This level panel joins a side plate to the cradle of a pressure tube in an underwater vehicle, and carries a thruster that pushes with 51 N. Measured from the vehicle's middle (x outboard, y forward, mm), the side plate's inner face is at x 164.3, with M5 screws in 7.3 mm locating holes at y 94 and 174, level with the panel's mid-thickness; the cradle bolts on from below with M5 at (82, 98) and (100, 98), the second running on into a post above; the thruster's foot has four M3 on a 19 mm circle round (107, 140), the first 35° from x towards y; a trim weight takes M5 screws at (97, 162) and (97, 184), a cable clip a 4.5 mm hole at (157, 66), and a cable with an 8 mm plug passes at (150, 128). Keep outboard of x 70.5 and clear of an 81 mm water jet round (112.3, 0). Salt water; 300 a year, port and starboard alike.

I rout the panel from 12.7 mm HDPE, which neither corrodes nor weighs anything in water. It runs from x 74 to the side plate and from y 58 to 210, which leaves the jet free.

The hard part is the joint in its edge, because a thread in HDPE creeps loose. Each M5 screw enters a 24 mm deep hole in the edge and meets a barrel nut in a 10 mm cross hole, 18 mm back. At 1 kN of pull the nut presses on the plastic with about 10 MPa. A 6.8 mm counterbore, 8 mm deep, grips a 7 mm hollow dowel that finds the side plate's hole and takes the shear.

The cradle's screw at (82, 98) gets a 6 mm hole for a metal insert, since the cradle itself bears on it. The cable's hole is 20 mm, the size that the rear deck needs for a 16.5 mm fitting, so the plug passes easily. Everything is symmetrical about the mid-thickness, so the same panel turned over serves the other side.

The model, in FreeCAD:

```python
"""Front deck."""

import math
import FreeCAD as App
import Part
from FreeCAD import Vector

CLEAR = {3: 3.4, 4: 4.5, 5: 5.5}  # clearance holes, ISO 273 medium
SIDES = (1, -1)  # port, starboard
SHEET = 12.7  # half-inch polyethylene
PLATE_OUT = 177
PLATE_IN = PLATE_OUT - SHEET
DECK_INNER, DECK_NEAR, DECK_FAR, DECK_CORNER = 74, 58, 210, 3
FRONT_DECK_SCREWS = (94, 174)
FRONT_CABLE_WAY, CABLE_WAY_D = (150, 128), 20  # a potted penetrator or a lamp's plug passes
TOP_CLIP = (157, 66)
FRAME_INSERT_D = 6
BARREL_D = 10
BARREL_BACK = 18
EDGE_HOLE_DEPTH = 24
PILOT_D = 7
PILOT_SUNK = 8
PILOT_SEAT = PILOT_D - 0.2
FOOT_PITCH = 19  # thruster foot: four M3 in a diamond
POST_X = 100
POST_Y = 98
LEVEL_X = 107
FRONT_Y = -140
VECTOR_ANGLE = 35  # of the level thrusters, from fore and aft: more thrust ahead than abeam
WING_SCREW_X = 82
BALLAST_SCREW_Y = 11
TRIM_X = 97
TRIM_Y = -173


def polar(radius, angle):
    return radius * math.cos(math.radians(angle)), radius * math.sin(math.radians(angle))


def circle_of(radius, count, start=0):
    return [polar(radius, start + 360 * k / count) for k in range(count)]


def diamond(x, y, turn=0):
    """The four screws of a thruster's foot."""
    return [(x + u, y + v) for u, v in circle_of(FOOT_PITCH / 2, 4, turn)]


def round_corner(shape, x, y, radius):
    """Round the upright edge at (x, y)."""
    edges = [e for e in shape.Edges
             if all(math.hypot(v.X - x, v.Y - y) < 1e-4 for v in e.Vertexes)]
    return shape.makeFillet(radius, edges)


def bore(shape, diameter, z0, z1, points):
    """Cut upright holes from z0 to z1."""
    for x, y in points:
        shape = shape.cut(Part.makeCylinder(diameter / 2, z1 - z0, Vector(x, y, z0)))
    return shape


def edge_holes(shape, screw_ys):
    """The barrel nuts' holes and the screws' way to them; each sleeve stops on the cone that its drill leaves."""
    inward = Vector(-1, 0, 0)
    shape = bore(shape, BARREL_D, -SHEET / 2, SHEET / 2, [(PLATE_IN - BARREL_BACK, y) for y in screw_ys])
    for y in screw_ys:
        seat = Vector(PLATE_IN, y, 0)
        shape = shape.cut(Part.makeCylinder(CLEAR[5] / 2, EDGE_HOLE_DEPTH, seat, inward))
        shape = shape.cut(Part.makeCylinder(PILOT_SEAT / 2, PILOT_SUNK, seat, inward))
        shape = shape.cut(Part.makeCone(PILOT_SEAT / 2, 0, 0.3 * PILOT_SEAT, seat + inward * PILOT_SUNK, inward))
    return shape


trim_screws = [(TRIM_X, s * BALLAST_SCREW_Y - TRIM_Y) for s in SIDES]
deck_holes = {
    CLEAR[3]: diamond(LEVEL_X, -FRONT_Y, VECTOR_ANGLE),
    CLEAR[4]: [TOP_CLIP],
    CLEAR[5]: [(POST_X, POST_Y), *trim_screws],
    FRAME_INSERT_D: [(WING_SCREW_X, POST_Y)],
    CABLE_WAY_D: [FRONT_CABLE_WAY],
}

panel = Part.makeBox(PLATE_IN - DECK_INNER, DECK_FAR - DECK_NEAR, SHEET, Vector(DECK_INNER, DECK_NEAR, -SHEET / 2))
panel = round_corner(panel, DECK_INNER, DECK_NEAR, 8)
panel = round_corner(panel, DECK_INNER, DECK_FAR, DECK_CORNER)
for diameter, points in deck_holes.items():
    panel = bore(panel, diameter, -SHEET / 2, SHEET / 2, points)
panel = edge_holes(panel, FRONT_DECK_SCREWS)

result = panel
Part.show(result)
```
